- Holds four in-line cable connectors side by side inside the elbow of a small industrial arm, so that they don't rattle or pull apart.
- Two connectors are 10.5 mm across and two are 9 mm. All are 48 mm long and lie parallel.
- Five more leads and hoses, each 4 mm across, pass the same place without a joint.
- A P-clip closes round the whole bundle: 38.1 mm inside, with a band 12 mm wide. Its centre is the datum.
- Loads are only cable tugs and the arm's accelerations.
- Fitters must be able to push a connector out by hand and put it back.
- The housing is closed, with a trace of grease; the room is at 0 to 40 °C.
- 300 a year.

The connectors need a grip that gives, and the clip can supply the pressure. That points to a rubber disc, cut flat from 8 mm nitrile of 90 Shore A, which stands grease. Eight millimetres lies well inside the 12 mm band.

The disc is 38.4 mm across, 0.3 over the clip, so closing the clip squeezes it. The connector holes are also 0.3 under size, at 10.2 and 8.7 mm. They alternate on a 24.5 mm circle.

Five 4 mm leads in a ring need an 11 mm circle, so the middle hole is 11 mm. The thinnest rubber is then 12.25 − 5.1 − 5.5 = 1.65 mm between that hole and a large connector, and about 1.9 mm at the rim. That is thin, but the clip holds it in compression. All the cuts go straight through, so one flat cut makes the piece.

CAD program (OpenSCAD, mm):

```openscad
// Coupling holder. The elbow's clip squeezes it round the four couplings and, in its middle, round the other leads.
//
// z = 0 is the disc's lower face; the clip's centre is on the axis at z = 4.

$fn = 96;

BUFFER_SHEET = 8;  // nitrile of 90 Shore A, for what holds the leads

WIDE_CLIP = [38.1, 27, 6.4];
COUPLING_SHELLS = [10.5, 9];
COUPLINGS_PCD = 24.5;
HOLDER_HOLE = 11;
HOLDER_SQUEEZE = 0.3;

module disc() {
    linear_extrude(BUFFER_SHEET)
        difference() {
            circle(d = WIDE_CLIP[0] + HOLDER_SQUEEZE);
            circle(d = HOLDER_HOLE);
            for (k = [0:3])
                rotate(90 * k)
                    translate([COUPLINGS_PCD / 2, 0])
                        circle(d = COUPLING_SHELLS[k % 2] - HOLDER_SQUEEZE);
        }
}

disc();
```
